Twenty-two blood tubes stand in a plastic adapter inside a centrifuge bucket, and this part joins the adapter's base to its two loose layers, keeps their holes in line and serves as the handle for lifting the whole stack, which weighs less than 17 N. Heights count from the base's top face: there a 6.1 x 20.1 mm socket, 2.5 mm high, surrounds a 3.4 mm hole through a 3 mm plate, the layers reach up to 64 mm with slots of 6.2 x 20.2 mm, the tubes' 16 mm closures end at 107 mm, eight on a circle of 22.2 mm radius and fourteen on one of 39.2 mm, and the bucket's cap begins at 128.7 mm. We need 4,800 a year that survive autoclaving at 121 °C and, at 4,600 rpm, an acceleration toward the base of 4,400 g at its top face, falling to about 1,500 g near the cap.

A flat bar does all three jobs. Its 6 x 20 mm section fits the socket and slots, and because it is not round the layers cannot turn on it. The 0.1 mm of play on each side lets a layer twist by about 0.1 / 10 rad, which is 0.2 mm at the 22.2 mm tube circle and 0.4 mm at the 39.2 mm one.

The bar is 124 mm long. That puts its end 17 mm above the closures, enough for two fingers, and still 4.7 mm under the cap. The nearest closure is 4.2 mm away.

It weighs 40 g. At speed it presses on the base with 0.040 x 0.124 x 482² = 1.2 kN, about 10 MPa at its drilled foot, so 6061-T6 aluminium is ample. A steel bar of this size would press nearly three times as hard on the plastic.

The foot is tapped M3, 9 mm deep, for a screw through the base. The bar is sawn from drawn flat stock, tumbled so that it has no sharp edges for fingers, and anodised for the autoclave. The stock is ordered with no plus tolerance on 6 and 20 mm: common extruded bar may be 0.2 mm over, and the socket has only 0.1 mm to spare.

The part in FreeCAD (millimetres):

```python
"""Adapter stem."""

import FreeCAD as App
import Part
from FreeCAD import Vector

STEM = (6, 20, 124)
STEM_HOLE = (11, 9)

stem = Part.makeBox(*STEM, Vector(-STEM[0] / 2, -STEM[1] / 2, 0))
for d, depth in zip((2.5, 3), STEM_HOLE):
    stem = stem.cut(Part.makeCylinder(d / 2, depth))

result = stem
Part.show(result)
```
